- A coloured cap over the toe of a toy robot's shoe. It hides the seam where the shoe's left and right halves meet.
- Datum: the floor point on the seam, below the ankle. The toe is 46 mm wide, its front stands 37 mm ahead, and its top is a dome 38 mm high. The surface is given.
- Two holes, 2.5 mm across, lie on the seam and point forward and up at 45°. Square to that direction, one axis passes 4 mm below the datum and the other 6 mm above it.
- The sole's upper edge, 9 mm above the floor, must stay free.
- When the leg leans forward in walking, the pad on its knee comes down to 39.6 mm above the floor, 15.7 mm ahead of the datum. The cap must not touch it.
- Meets table legs and drops; a child's pull of 90 N must not take it off.
- Needed: 200,000 a year.

The cap is a skin: its inside is the toe's surface plus 0.05 mm for cement, and its outside stands 1.3 mm proud. In plan it has a tongue down to the sole, stopping 0.15 mm above its edge, and two wings, about 39 mm across. Its top, 39.0 mm above the floor, clears the knee's pad by 0.6 mm, so it can't grow thicker there.

Everything is laid out along the 45° of the holes. The mould opens that way too, so the two 2.4 mm pegs and the whole inner surface come free without slides. The pegs place the cap and tie both shoe halves; cement holds it. Over roughly 1,000 mm² a pull of 90 N is only 0.09 MPa.

The wings would thin out to a feather at their ends. I stop them early and round the inner edge by 0.3 mm, so no sharp lip is left for a finger. Coloured ABS cements well to a shoe of the same plastic and needs no paint.

The model, in CadQuery:

```python
"""Toe cap. Covers the seam of the shoe, and is pegged and cemented to both halves. Its inner edge is rounded, since the wings would end in a feather."""

import math
import cadquery as cq

TOE_ROWS = [(6, 21, -37.1, 9), (14, 22.9, -37.1, 8), (37.8, 23.1, -36.6, 5.5)]
TOE_DOME = 18
SOLE_TOP = 9
CAP_T, CAP_EDGE_R, CAP_PULL, CAP_PEGS = 1.3, 0.3, 45, (-4, 6)


def section(z, w, face, back, n, slope):
    """The outline across Z at z: w to either side, from face to back. n: 2 an ellipse, 3 full. Both halves lean in from the middle by slope, the draft."""
    y, half, edges = (face + back) / 2, (back - face) / 2, []
    lean = min(slope * w, 0.6 * half)
    turns = [k * math.pi / 400 for k in range(401)]
    rise = [abs(math.sin(t)) ** (2 / n) if 0 < k < 400 else 0 for k, t in enumerate(turns)]
    for high in (w, -w):
        fine = [(high * r, y - (half - lean * r) * math.copysign(abs(math.cos(t)) ** (2 / n), math.cos(t))) for t, r in zip(turns, rise)]
        run = [0]
        for a, b in zip(fine, fine[1:]):
            run.append(run[-1] + math.dist(a, b))
        points = [fine[0]]
        for k in range(1, 12):
            s = run[-1] * k / 12
            i = sum(r <= s for r in run) - 1
            t = (s - run[i]) / (run[i + 1] - run[i])
            points.append(tuple(a + (b - a) * t for a, b in zip(fine[i], fine[i + 1])))
        points.append(fine[-1])
        ways = [cq.Vector(way * high, lean, 0).normalized() * (run[-1] / 12) for way in (1, -1)]
        edges.append(cq.Edge.makeSpline([cq.Vector(*p, z) for p in points], tangents=ways, parameters=list(range(13)), scale=False))
    return cq.Wire.assembleEdges(edges)


def dome(row, depth):
    """Rows that close the upper end in a dome of that depth."""
    z, w, face, back = row
    y = (face + back) / 2
    return [(z - depth * (1 - math.sqrt(1 - f * f)), w * f, y + (face - y) * f, y + (back - y) * f) for f in (1, 0.99, 0.97, 0.93, 0.87, 0.8, 0.7, 0.6, 0.5, 0.4, 0.3, 0.2, 0.1)]


def even(rows):
    """Rows at even steps, on curves that pass through the given ones and never overshoot them."""
    steps = [math.hypot(b[0] - a[0], max(abs(v - u) for u, v in zip(a[1:], b[1:]))) for a, b in zip(rows, rows[1:])]
    rates = [[(v - u) / h for u, v in zip(a, b)] for a, b, h in zip(rows, rows[1:], steps)]
    slopes = [rates[0], *([2 * p * q / (p + q) if p * q > 0 else 0 for p, q in zip(a, b)] for a, b in zip(rates, rates[1:])), rates[-1]]
    out, count = [], min(max(round(sum(steps) / 5.5), 20), 28)
    for i in range(count):
        s, k = i * sum(steps) / (count - 1), 0
        while k < len(steps) - 1 and s > steps[k]:
            s, k = s - steps[k], k + 1
        t, h = s / steps[k], steps[k]
        out.append([(1 + 2 * t) * (1 - t) ** 2 * a + t * (1 - t) ** 2 * h * p + t * t * (3 - 2 * t) * b + t * t * (t - 1) * h * q for a, b, p, q in zip(rows[k], rows[k + 1], slopes[k], slopes[k + 1])])
    return out


def body(rows, n, wall, end, past=1.0, draft=1.5):
    """A smooth solid along Z through rows (z, w, face, back), set in by wall. end: depth of the closing dome; the open lower end runs past."""
    def slope(k, i):
        a, b = rows[max(k - 1, 0)], rows[min(k + 1, len(rows) - 1)]
        return (b[i] - a[i]) / (b[0] - a[0])

    laid = [(r[0], *(r[i] + way * wall * math.hypot(1, slope(k, i)) for i, way in ((1, -1), (2, 1), (3, -1)))) for k, r in enumerate(rows)]
    first = (laid[0][0] - past, *laid[0][1:])
    last = (laid[-1][0] - wall, *laid[-1][1:])
    laid = even([first, *laid[1:-1], *dome(last, end - wall)])
    near = [(laid[max(k - 1, 0)], laid[min(k + 1, len(laid) - 1)]) for k in range(len(laid))]
    steep = [min(math.hypot(1, max(abs(b[2] - a[2]), abs(b[3] - a[3])) / (b[0] - a[0])), 4) for a, b in near]
    return cq.Solid.makeLoft([section(*r, n, math.tan(math.radians(draft)) * s) for r, s in zip(laid, steep)])


def in_cap_frame(part):
    """The part turned so that the toe cap's Z, which points forward and up, is upright."""
    return part.rotate((0, 0, 0), (1, 0, 0), -CAP_PULL)


def cap_skin(wall):
    return in_cap_frame(cq.Workplane(obj=body(TOE_ROWS, 2.35, wall, TOE_DOME)))


def cap_outline():
    """The toe cap seen along its Z: a tongue down to the sole, and two wings."""
    flank = [(7.6, -23), (8.4, -17), (10.6, -11.4), (15.3, -5), (19.2, 1.8), (19.3, 8)]  # the wings end 1 mm early, where their edge would be a feather
    return (
        cq.Workplane("XY", origin=(0, 0, 26))
        .moveTo(*flank[0])
        .spline(flank[1:], includeCurrent=True)
        .spline([(16.4, 12.7), (10, 15.6), (0, 16.4), (-10, 15.6), (-16.4, 12.7), (-19.3, 8)], includeCurrent=True)
        .spline([(-u, v) for u, v in flank[-2::-1]], includeCurrent=True)
        .close()
    )


lining = cap_skin(-0.05)
room = lining
for v in CAP_PEGS:
    line = cq.Edge.makeLine(cq.Vector(0.1, v, 0), cq.Vector(0.1, v, 60))
    top = max(p.Z for p in line.intersect(lining.val()).Vertices())
    room = room.cut(cq.Workplane("XY", origin=(0, v, top - 2.6)).circle(2.4 / 2).extrude(60 - (top - 2.6)))


def on_lining(edge):
    """Whether the middle of the edge lies on the inside of the cap."""
    return cq.Vertex.makeVertex(*edge.positionAt(0.5).toTuple()).distance(lining.val()) < 0.01


cap = cap_outline().extrude(24).intersect(cap_skin(-CAP_T)).cut(room)
rim = cap.faces("%EXTRUSION").edges().filter(on_lining).vals()
cap = cap.newObject(rim).fillet(CAP_EDGE_R)
sole = cq.Workplane("XY").box(60, 70, SOLE_TOP + 0.15, centered=False).translate((-30, -50, 0))
cap = cap.cut(in_cap_frame(sole))

result = cap
```
